A 24-hour timer dial is set by 48 of these, one per half hour: pushed in means "on". 9.6 million a year. Radii from the dial's axis; heights from the carrier's top, where a pushed-in segment lands.

- Carrier: 48 slots, 1.1 x 2.4 mm at the bottom, radius 16.0 to 18.4, 5 mm deep. Its rim, radius 19.5, has a ridge of radius 19.85 at height -4.1.
- Hour ring: outer radius 15.65, with 0.9 mm wide slots behind; its underside, height 5.3, stops a lifted segment.
- Travel 2.5 mm, under 5 N by fingernail.
- Switch lever: its nose, up to -5.5, presses a pushed-in segment outward with 1.4 N at radius 16.2, against a pad at radius 18.5 that ends at -6.4, and must clear a lifted one. Released, it stands out to radius 17.7, and a segment must still push in past it.
- Well around: floor at -8.1, wall radius 21.5, top at -0.3. Cover radius 24.

Each piece needs a stiff part for the lever and a springy one for the click, so they are separate. A leg 1.0 x 2.2 mm fills the slot and takes the lever's push. A finger 0.8 mm thick hangs outside the carrier's rim, and its bump snaps over the ridge.

The bump bends the finger 0.25 mm over a length of 5.35 mm. The strain is 3 x 0.8 x 0.25 / (2 x 5.35²) = 1%, which acetal takes again and again; the click works out at about 2 N.

The leg ends at -7.7, and at -5.2 when lifted, 0.3 mm above the nose. Its inner corner is cut back 1.8 mm, to radius 18.0, so that it wedges a released nose aside.

A lug runs in the hour ring's slot and stops under the ring after 2.5 mm. The head has a 1.4 mm ledge for the fingernail. Apart from the wedge shape, all is one flat profile, which parts in its middle plane and suits a many-cavity mould.

CAD program (CadQuery, mm):

```python
"""Segment. Along +x from the dial's axis, pushed in; the carrier's top is at z = 1.8. Lug, leg, finger and the ledge for a fingernail"""

from math import pi, tan
import cadquery as cq

SEGMENTS = 48
SEGMENT_R = 22.7
SEGMENT_GAP = 0.2
RING_R = 15.65
RING_UNDER = 7.1
HEAD_INNER = 5.8
HEAD_OUTER = 3.6
NAIL_R = 21.3
NAIL_Z = 2.5
CARRIER_R = 19.5
CARRIER_TOP = 1.8
LEG_IN, LEG_OUT, LEG_END, LEG_THICK, LEG_CHAMFER, LUG_THICK, TRAVEL = 16.2, 18.4, -5.9, 1, (1.8, 1.3), 0.8, 2.5
FINGER_R = 20
FINGER = 0.8
RIDGE_Z = -2.3

inner, bump, tip = RING_R + 0.15, RIDGE_Z - TRAVEL / 2, CARRIER_R + 0.1

head = (
    cq.Workplane("XZ")
    .polyline([(inner, CARRIER_TOP), (NAIL_R, CARRIER_TOP), (NAIL_R, NAIL_Z), (SEGMENT_R, NAIL_Z), (SEGMENT_R, HEAD_OUTER), (inner, HEAD_INNER)])
    .close()
    .extrude(2, both=True)
    .edges("|Y").edges(">X").edges(">Z")
    .fillet(0.6)
)
finger = (
    cq.Workplane("XZ")
    .polyline([(FINGER_R, CARRIER_TOP), (FINGER_R, bump + 0.9), (tip, bump + 0.4), (tip, bump - 0.4), (FINGER_R, bump - 0.9),
               (FINGER_R + FINGER, bump - 0.9), (FINGER_R + FINGER, CARRIER_TOP)])
    .close()
    .extrude(2, both=True)
)

half = SEGMENT_R * tan(pi / SEGMENTS) - SEGMENT_GAP / 2
apex = (SEGMENT_GAP / 2 / tan(pi / SEGMENTS), 0)
wedge = (
    cq.Sketch()
    .polygon([apex, (SEGMENT_R + 0.01, -half), (SEGMENT_R + 0.01, half), apex])
    .vertices(">X")
    .chamfer(0.25)
    .reset()
)
sector = cq.Workplane("XY", origin=(0, 0, LEG_END)).placeSketch(wedge).extrude(HEAD_INNER - LEG_END)

leg = (
    cq.Workplane("XZ")
    .polyline([(LEG_IN, CARRIER_TOP), (LEG_IN, LEG_END + LEG_CHAMFER[1]), (LEG_IN + LEG_CHAMFER[0], LEG_END),
               (LEG_OUT, LEG_END), (LEG_OUT, CARRIER_TOP)])
    .close()
    .extrude(LEG_THICK / 2, both=True)
)

# the lug is pointed, to find its slot in the hour ring
lug = (
    cq.Workplane("XY")
    .box(1.2, LUG_THICK, 1.5, centered=(False, True, False))
    .edges("|X and >Z")
    .chamfer(0.25)
    .translate((inner - 1.2, 0, RING_UNDER - TRAVEL - 1.5))
)

result = head.union(finger).intersect(sector).union(leg).union(lug)
```
